Between charges, two live-when-charging pins on top of a pool robot must stay dry and clean under a lid that the owner opens with a fingernail and cannot lose. Measured from the robot's centre and the pool floor, the lid lies on a flat bed at z 158.4, between a key that ends at x 11.4 and a nail scoop that starts at x 28.5, 21.6 mm wide, under a gently crowned deck about 161 mm high. The socket, 8 x 17 mm at its foot and drafted to 8.1 x 17.1 mm at the bed, round at one end and square at the other, is centred at (21.5, 0); its 2.4 mm pins end level with the bed at y ±4.5, and the 1.8 mm thick bed has two 2 mm holes at (13.8, ±6). We need 50,000 a year for sun and pool water.

The lid has to seal, fold and stay attached, which one piece of pressed silicone does without a hinge pin or a gasket.

A skirt 2 mm deep follows the socket's outline, about 0.2 mm larger all round than the drafted socket near the bed, so it plugs the socket under light squeeze. A 0.6 mm chamfer leads it in. Because the outline is keyed, the skirt fits only the right way. Two shallow 3.4 mm recesses keep the lid off the pin tips.

Two studs go through the bed's holes. Their 3 mm beads catch underneath, with 1.75 mm of shank for the 1.8 mm bed, so they stay slightly stretched.

Between studs and skirt, a groove 1.2 mm deep crosses the underside at x 16.2. It leaves about 1.5 mm of rubber there, and the lid folds up on that line while the studs stay put. The top follows the deck's crown, 0.2 mm proud, with a 0.6 mm rounded edge.

On a plain free end a fingernail finds nothing to lift: the end sits flat on the bed, the scoop's floor runs on level with it to x 31, and the end face leans back 3°. So the underside of that end has a notch 1 mm high, 1.5 mm deep and 14 mm wide, which takes a nail about 0.5 mm thick. It leaves about 2 mm of rubber above the nail and 1.25 mm of flat rubber outside the skirt.

CAD program (CadQuery, mm):

```python
"""Port cover. Two studs tie it to the deck, and it folds up about the groove beside them. Its skirt plugs the socket and keeps the pins dry"""

import math
import cadquery as cq

DRAFT = 0.6
DECK_CROWN = [(62, 161.2), (-20.5, 158.8), (-93, 150)]  # seen from the side


def pairs(*places):
    return [(x, side * y) for x, y in places for side in (1, -1)]


KEY_HALF, KEY_SPLIT_X, PORT_END_X = 10.5, 11.5, 28.5
NAIL_Z = 158.4
RECESS_T = 1.8
PORT_X = 21.5
PORT = (8, 17)
PORT_SQUEEZE = 0.25
CHARGE_PINS, CHARGE_PIN_D = pairs((PORT_X, 4.5)), 2.4
COVER_STUDS, COVER_STUD_D, COVER_HINGE_X = pairs((13.8, 6)), 2, 16.2


def pins(places, d, tip, root, draft=DRAFT):
    """Upright bosses or holes, d across at the level of their tip and growing by the draft toward their root."""
    wide = d / 2 + (tip - root) * math.tan(math.radians(draft))
    return cq.Workplane(origin=(0, 0, root)).pushPoints(places).circle(wide).extrude(tip - root, taper=draft)


def rib(length, thick, tip, root, x, draft=DRAFT):
    """An upright rib or block along X, of that size at its tip and growing by the draft toward its root."""
    grow = 2 * (tip - root) * math.tan(math.radians(draft))
    return cq.Workplane(origin=(x, 0, root)).rect(length + grow, thick + grow).extrude(tip - root, taper=draft)


def under_crown(depth):
    """All that lies deeper than depth under the deck's crown."""
    front, middle, back = [(x, z - depth) for x, z in DECK_CROWN]
    return (
        cq.Workplane("XZ")
        .moveTo(*front)
        .threePointArc(middle, back)
        .lineTo(back[0], 120)
        .lineTo(front[0], 120)
        .close()
        .extrude(70, both=True)
    )


def port_plan(grow):
    """The charging socket: round at the plus pin and square at the minus pin, so that the plug goes in one way only."""
    wide, long = PORT[0] + 2 * grow, PORT[1] + 2 * grow
    left, right, shoulder = PORT_X - wide / 2, PORT_X + wide / 2, (long - wide) / 2
    return (
        cq.Sketch()
        .segment((left, -long / 2), (right, -long / 2))
        .segment((right, shoulder))
        .arc((PORT_X, long / 2), (left, shoulder))
        .close()
        .assemble()
        .vertices("<Y")
        .fillet(max(0.8 + grow, 0.3))
    )


start = KEY_SPLIT_X + 0.2
plan = (
    cq.Sketch()
    .push([((start + PORT_END_X) / 2, 0)])
    .rect(PORT_END_X - start, 2 * KEY_HALF)
    .reset()
    .vertices(">X")
    .fillet(3)
)
base = cq.Workplane(origin=(0, 0, NAIL_Z))

skirt = (
    base.placeSketch(port_plan(PORT_SQUEEZE))
    .extrude(-2)
    .faces("<Z")
    .edges()
    .chamfer(0.6)
    .cut(base.placeSketch(port_plan(-1.1)).extrude(-2))
)

r, bead = COVER_STUD_D / 2, NAIL_Z - RECESS_T + 0.05
stud = (
    cq.Workplane("XZ")
    .polyline([(0, NAIL_Z + 0.5), (r, NAIL_Z + 0.5), (r, bead), (r + 0.5, bead - 0.1), (r + 0.5, bead - 0.6), (r - 0.4, bead - 2), (0, bead - 2)])
    .close()
    .revolve(360, (0, 0, 0), (0, 1, 0))
)

cover = (
    base.placeSketch(plan)
    .extrude(4, taper=3)
    .intersect(under_crown(-0.2))
    .faces(">Z")
    .edges()
    .fillet(0.6)
    .union(skirt)
)
for x, y in COVER_STUDS:
    cover = cover.union(stud.translate((x, y, 0)))
cover = (
    cover.cut(rib(1.2, 2 * KEY_HALF + 2, NAIL_Z + 1.2, NAIL_Z, COVER_HINGE_X, 10))
    .cut(pins(CHARGE_PINS, CHARGE_PIN_D + 1, NAIL_Z + 0.5, NAIL_Z - 0.5))
    .cut(rib(3, 14, NAIL_Z + 1, NAIL_Z, PORT_END_X))  # the notch that lets a fingernail under the free end
)

result = cover
```
